- Job: the far end of a portable guide rail, to which the next rail is joined on site without tools.
- Sits under the rail, flush with its end. Datum: rail centre line, rail underside.
- Rail side: M6 threads at x ±51 and ±76, and two 6 mm dowels at x ±42, all 12.7 from the end.
- Next rail: its block has holes for two 12 mm dowels at x ±30 and open slots for two M8 thumb screws at x ±63.5, all 12.7 below the underside. The dowels stay in this block and stand 6 proud.
- A pair of rollers crossing the joint pushes sideways with up to 950 N.
- Room: 45 along the rail, 190 across.
- 25 a year.

Everything here is about holes that agree with each other, so the block is a plain bar shape, 172 x 25.4 x 25.4, milled from 6061. The outline, M8 threads and 12 mm dowel holes are made from the face away from the joint, in one set-up; the upright holes follow.

The joining dowels press into holes 0.02 under size that run right through. With 18 mm of each dowel held, 950 N on one alone bears with 950 / (12 x 18) = 4.4 MPa on average. It acts 3 outside the face, 12 from the middle of the held length, which raises the pressure at the hole's mouth to 4.4 x (1 + 6 x 12 / 18) = 22 MPa; 6061-T6 yields at about 275. The 6 mm dowels, which are m6, slip into 6.02 holes with 0.008 to 0.016 of play and set the block true to the rail, while the four M6 screws pass through 6.6 holes and only clamp.

The M8 threads also run through, and lie between the M6 holes with 5.2 of metal on each side. Paint is kept out of the fits.

CAD program (FreeCAD, mm):

```python
"""Tapped end block."""

import FreeCAD as App
import Part
from FreeCAD import Vector

Y = Vector(0, 1, 0)
Z = Vector(0, 0, 1)
SIDES = (-1, 1)
CLEARANCE = {3: 3.4, 4: 4.5, 5: 5.5, 6: 6.6, 8: 9, 10: 11}
LEAD_IN = 0.5  # at seats and shaft ends
TIGHT, SLIP = -0.02, 0.02  # reamed holes for dowels, which are m6 and drawn at their nominal size

BAR_H = 25.4
END_W = 172
END_T = 25.4
END_SCREWS_X = (-76, -51, 51, 76)
JOIN_X = 63.5
JOIN_DOWEL_X = 30
JOIN_DOWEL = 12
END_DOWEL = 6


def seat(d, depth, place):
    """A bore with a lead-in at its mouth."""
    outline = Part.makePolygon([
        Vector(0, 0, 0),
        Vector(d / 2 + LEAD_IN, 0, 0),
        Vector(d / 2, LEAD_IN, 0),
        Vector(d / 2, depth, 0),
        Vector(0, depth, 0),
        Vector(0, 0, 0),
    ])
    return Part.Face(outline).revolve(Vector(0, 0, 0), Y, 360).translated(place)


end = Part.makeBox(END_W, END_T, BAR_H, Vector(-END_W / 2, -END_T / 2, -BAR_H))

holes = [Part.makeCylinder(CLEARANCE[6] / 2, BAR_H, Vector(x, 0, -BAR_H), Z) for x in END_SCREWS_X]
for s in SIDES:
    holes.append(Part.makeCylinder((END_DOWEL + SLIP) / 2, BAR_H, Vector(s * 42, 0, -BAR_H), Z))
    holes.append(seat(JOIN_DOWEL + TIGHT, END_T, Vector(s * JOIN_DOWEL_X, -END_T / 2, -BAR_H / 2)))
    holes.append(Part.makeCylinder(8 / 2, END_T, Vector(s * JOIN_X, -END_T / 2, -BAR_H / 2), Y))

for hole in holes:
    end = end.cut(hole)

result = end.removeSplitter()
Part.show(result)
```
